Where a drone's propeller guard is braced, three things meet: the guard strip, the end of a grip rod, and a stay from the motor mount. Design the block that joins them. Four are used on each craft, two of them turned over, so 160 a year; one design should serve all four.

Datum: the guard screw's axis, on the strip's inner face. x points outward through the strip, y along it away from the rod, z up.

- Guard: one M3 × 8 screw from outside, through 2 or 2.5 mm of strip.
- Rod: 6 mm across, parallel to y at x = -4, ending at y = -6. It is bonded in.
- Stay: a 6 mm thick eye under the block, on an M3 × 12 screw from below at x = -11, y = 2.
- Load: a 100 N push on the guard puts 104 N along the stay, 17° off the strip's normal.
- Indoor, dry.

All three joints fit in a plain block, 15 × 18 × 8 mm, so it is sawn from 6061-T6 flat bar and drilled in a jig. No face needs milling.

The stay's thread runs right through the 8 mm height. Turned over, the block offers the same thread from its other face, so one design serves both ends of a rod on both sides of the craft. The screw passes the 6 mm eye and has 6 mm left in the thread.

The guard's thread is blind, 8 mm deep. It stops short of the stay's hole, whose edge is at x = -9.5. The rod's seat is 6.2 mm across and 6.2 mm deep, which leaves a little room for adhesive, and it has a small countersink. The walls above, below and on the guard's side of it are 0.9 mm, and 0.6 mm at the countersink, the thinnest in the part. The seat ends 4.3 mm before the guard screw's hole. 104 N is a light load for an M3 screw.

The part in build123d (millimetres):

```python
"""Stay anchor. Its origin is the middle of the screw hole in the face that lies on the guard."""

from build123d import *

ANCHOR_Y = 160
ROD_D = 6
ROD_L = 308
ROD_OFF = 4
ANCHOR_W, ANCHOR_L, ANCHOR_H, ANCHOR_SCREW, ANCHOR_STAY = 15, 18, 8, 6, (11, 2)
RIGHT = (1, 0, 0)
FORE = (0, -1, 0)


def facing(x, y, z, way):
    """The place of a hole's mouth: +z points that way, out of the block, and the hole runs toward -z."""
    return Plane((x, y, z), z_dir=way).location


ROD_SEAT = ROD_L / 2 - (ANCHOR_Y + ANCHOR_SCREW - ANCHOR_L)
BLIND_M3 = 8
ROD_BORE = ROD_D + 0.2

near = ANCHOR_SCREW - ANCHOR_L
with BuildPart() as anchor:
    with Locations((0, ANCHOR_SCREW, 0)):
        Box(ANCHOR_W, ANCHOR_L, ANCHOR_H, align=(Align.MAX, Align.MAX, Align.CENTER))
    with Locations(facing(0, 0, 0, RIGHT)):
        Hole(1.5, BLIND_M3)
    with Locations(facing(-ROD_OFF, near, 0, FORE)):
        CounterSinkHole(ROD_BORE / 2, ROD_BORE / 2 + 0.3, ROD_SEAT + 0.2, counter_sink_angle=90)
    with Locations((-ANCHOR_STAY[0], ANCHOR_STAY[1], ANCHOR_H / 2)):
        Hole(1.5)

result = anchor.part
```
